- Plain bearing for the undriven side of a servo's swinging bracket; 10,000 a year.
- Inside: a fixed post of glass-filled nylon, 5.5 mm in diameter. Measured from the datum (z = 0, the bush's end nearest the case), the case's boss lies at z = −0.3 and the post ends at z = 2.5.
- A screw with a 7.4 mm washer sits on the post's end and must keep the bush on.
- Outside: an aluminium horn with an 8 mm bore, its 11 mm hub starting at z = 0.85. The bush turns with the horn.
- Up to 44 N radial, swinging 270 degrees at up to 833 degrees/s.
- The bent bracket's span varies, so this side must float a few tenths along the axis.
- No lubrication in service.

A sliding speed of only 0.04 m/s and short swings suit a dry plastic bearing. The chamfer leaves 2 mm of the bore to bear, so the pressure is 44/(5.5 × 2) = 4 MPa. At full speed that makes 4 × 0.04 = 0.16 MPa·m/s, above the 0.1 or so that plain acetal stands dry in continuous running, so full load at full speed is for short moves with rests between them. Acetal slides well on nylon without grease, and at this volume moulding makes the bush in one step. The glass in the post will scour the acetal once the post's moulded skin has worn through; a life test on the real post must show how fast the play grows.

The outside is 8.1 mm, pressed into the horn's 8 mm bore. The press closes the bore a little, so it is moulded at 5.8 mm and keeps about 0.2 mm of running play on the post.

A flange 10 mm wide and 0.85 mm thick fills the gap between hub and case, so the aluminium hub never rubs on the cover. The length of 2.2 mm leaves 0.3 mm to the washer, and another 0.3 mm remains at the case's boss. Together they absorb the bracket's variation. The washer overlaps the bush's end wall and holds it on. Small chamfers help the bush onto the post and into the horn.

The part in CadQuery (millimetres):

```python
"""Idler bush. Flange on z = 0; it is captive between the horn's hub and the cover's boss."""

import cadquery as cq

CASE_H = 40
BOTTOM = -CASE_H / 2
BOSS_H = 1
SOFT_PRESS = 0.1
IDLER_BORE = 8
POST_D = 5.5
POST_END = -23.8
IDLER_FLANGE_D, IDLER_FLANGE_T = 10, 0.85
IDLER_PLAY, IDLER_FLOAT = 0.3, 0.3  # the press takes 0.1 of the play; the float takes up the bent bracket's span


def section(*points):
    """Half a section of a round piece, from (diameter, height) points."""
    return cq.Workplane("XZ").polyline([(d / 2, z) for d, z in points]).close()


IDLER_FLANGE_Z = BOTTOM - BOSS_H - IDLER_FLOAT

bore, d, length = POST_D + IDLER_PLAY, IDLER_BORE + SOFT_PRESS, IDLER_FLANGE_Z - POST_END - IDLER_FLOAT
bush = section((bore + 0.4, 0), (IDLER_FLANGE_D, 0), (IDLER_FLANGE_D, IDLER_FLANGE_T), (d, IDLER_FLANGE_T), (d, length - 0.2),
               (d - 0.4, length), (bore, length), (bore, 0.2)).revolve(360, (0, 0, 0), (0, 1, 0))

result = bush
```
